In our drone's motor, the rotating bell is clamped to a 12 mm shaft by one M6 screw, with about 6 kN. Something must carry that force from the bell's underside to the inner ring of the upper 6001 bearing, 7 mm below, and turn with them.

The bell's bore is chamfered to 13 mm where it meets this part. The bearing's inner ring is about 17 mm across, and its outer ring stands still. Just above the bearing, a fixed lip with a 24 mm bore surrounds the shaft for 2 mm. The length sets the bell's height over the windings, and uneven ends would tilt it. Speed is up to 4,200 rpm; 2,000 a year.

A plain ring does this, and only its outside diameter is open. I choose 16 mm: it stays on the bearing's inner ring, and leaves 4 mm all round to the fixed lip.

The bell's chamfer narrows the contact to a ring from 13 to 16 mm, or 68 mm². At 6 kN that is about 90 MPa, well within 6061-T6, so steel would only add weight.

The bore is 12.1 mm, to slide over the shaft without taking part in centring. The ring is turned and parted off from bar, then faced to its 7 mm, since its two ends decide whether the bell runs true. Tumbling takes off the burrs.

CAD program (build123d, mm):

```python
"""Bell spacer."""

from build123d import *

LID_Z = 43
LID = 3
BASE_Z = LID_Z + LID
BELL_WEB = 83
SHAFT_D, BEARING, BEARING_GAP = 12, (12, 28, 8), 14
UPPER_BEARING_Z = BASE_Z + BEARING[2] + BEARING_GAP


def outline(points):
    """A sketch through corners (x, y) or (x, y, radius)."""
    with BuildSketch() as sketch:
        Polygon(*[p[:2] for p in points], align=None)
        for x, y, *radius in points:
            if radius:
                fillet(sketch.vertices().sort_by_distance((x, y, 0))[0], radius[0])
    return sketch.sketch


def rectangle(x0, x1, y0, y1, radius=0):
    return [(x, y, radius) if radius else (x, y) for x, y in ((x0, y0), (x1, y0), (x1, y1), (x0, y1))]


def turned(profile, axis=Axis.Z, mode=Mode.ADD):
    """Revolves a profile of (radius, length) corners about z or x."""
    plane = Plane.XZ if axis == Axis.Z else Plane((0, 0, 0), x_dir=(0, 0, 1), z_dir=(0, 1, 0))
    revolve(plane * outline(profile), axis, mode=mode)


def ring(bore, outside, start, end):
    return rectangle(bore / 2, outside / 2, start, end)


SEAT_TOP = UPPER_BEARING_Z + BEARING[2]
BELL_SPACER = ring(SHAFT_D + 0.1, 16, 0, BELL_WEB - SEAT_TOP)
profile = BELL_SPACER

with BuildPart() as piece:
    turned(profile)

result = piece.part
```
